The lower piston of a tandem air cylinder runs in a 140 mm bore between two end faces 81 mm apart, and by meeting them it alone must set the 53 mm stroke. It sits on a 22 mm rod seat, clamped between a 45 mm cushion sleeve below and a 35 mm rod above; that rod brings 15.4 kN from a second piston, air at 1.0 MPa adds 14.4 kN, and the sleeve takes the sum. It must seal in both directions, help to guide the ram, and work reed switches through the barrel's 5 mm aluminium wall, and the cylinder maker builds 120 units a year with one in each.

Height comes first, because it sets the stroke: 81 − 53 = 28 mm. Both faces are plain turned faces, so this is an easy size to hold.

I turn the piston from 6061-T6. Steel would draw off the field of the magnet that works the switches, and would add mass to stop. The rod above presses hardest: its chamfered end has about 430 mm², so 15,400 / 430 = 36 MPa, which aluminium carries.

Three open grooves share the rim: a 6 mm one for a wear band, 6.2 mm for a double-acting lip seal and 4.15 mm for the magnet ring. The body is 139.4 mm across, 0.3 mm clear of the barrel on each side. The 1.5 mm band on its 136.8 mm root stands 0.2 mm proud, so plastic touches the bore and metal doesn't. A groove inside the 22 mm bore takes an O-ring, since air would otherwise leak along the rod seat from one side to the other.

The model, in build123d:

```python
"""Main piston."""

from build123d import *

EDGE = 0.5
BORE, RATED_STROKE, RATED_STEP, OVERTRAVEL = 140, 52.5, 11.5, 0.5  # both strokes are +1/0, and made to the middle of that band
STROKE, FIRST_STEP = RATED_STROKE + OVERTRAVEL, RATED_STEP + OVERTRAVEL
LONG_BARREL = 93
SHORT_BARREL = 51
SPIGOT_H = 6
GASKET_W = 2.65
PISTON_D = BORE - 0.6
PISTON_BORE = 22
MAIN_PISTON_H = LONG_BARREL - 2 * SPIGOT_H - STROKE
PISTON_H = SHORT_BARREL - 2 * SPIGOT_H - FIRST_STEP
SEAL_GROOVE = (130, 10.5, 6.2)
BAND_GROOVE = (136.8, 2.5, 6)
MAGNET_GROOVE = (131, 19.5, 4.15)
BORE_GROOVE = (25, 12, GASKET_W)


def shaft(d, z0, z1, low=EDGE, high=EDGE):
    """One diameter with a chamfer at each end; 0 leaves that end square."""
    return list(dict.fromkeys([(d - 2 * low, z0), (d, z0 + low), (d, z1 - high), (d - 2 * high, z1)]))


def bore(d, z0, z1, low=EDGE, high=EDGE):
    return [(2 * d - x, z) for x, z in shaft(d, z0, z1, low, high)]


def revolved(points, mode=Mode.ADD):
    with BuildSketch(Plane.XZ) as section:
        with BuildLine():
            Polyline([(d / 2, z) for d, z in points], close=True)
        make_face()
    revolve(section.sketch, Axis.Z, mode=mode)


def turned(outline, mode=Mode.ADD):
    revolved([(0, outline[0][1]), *outline, (0, outline[-1][1])], mode)


def bored(outline):
    turned(outline, Mode.SUBTRACT)


def grooved(from_d, *grooves):
    for d, z, w in grooves:
        revolved([(from_d, z), (d, z), (d, z + w), (from_d, z + w)], Mode.SUBTRACT)


def make_piston(height=PISTON_H):
    with BuildPart() as piston:
        turned(shaft(PISTON_D, 0, height))
        bored(bore(PISTON_BORE, 0, height))
        grooved(BORE, BAND_GROOVE, SEAL_GROOVE)
        grooved(PISTON_BORE, BORE_GROOVE)
    return piston.part


with BuildPart() as piston:
    add(make_piston(MAIN_PISTON_H))
    grooved(BORE, MAGNET_GROOVE)

result = piston.part
```
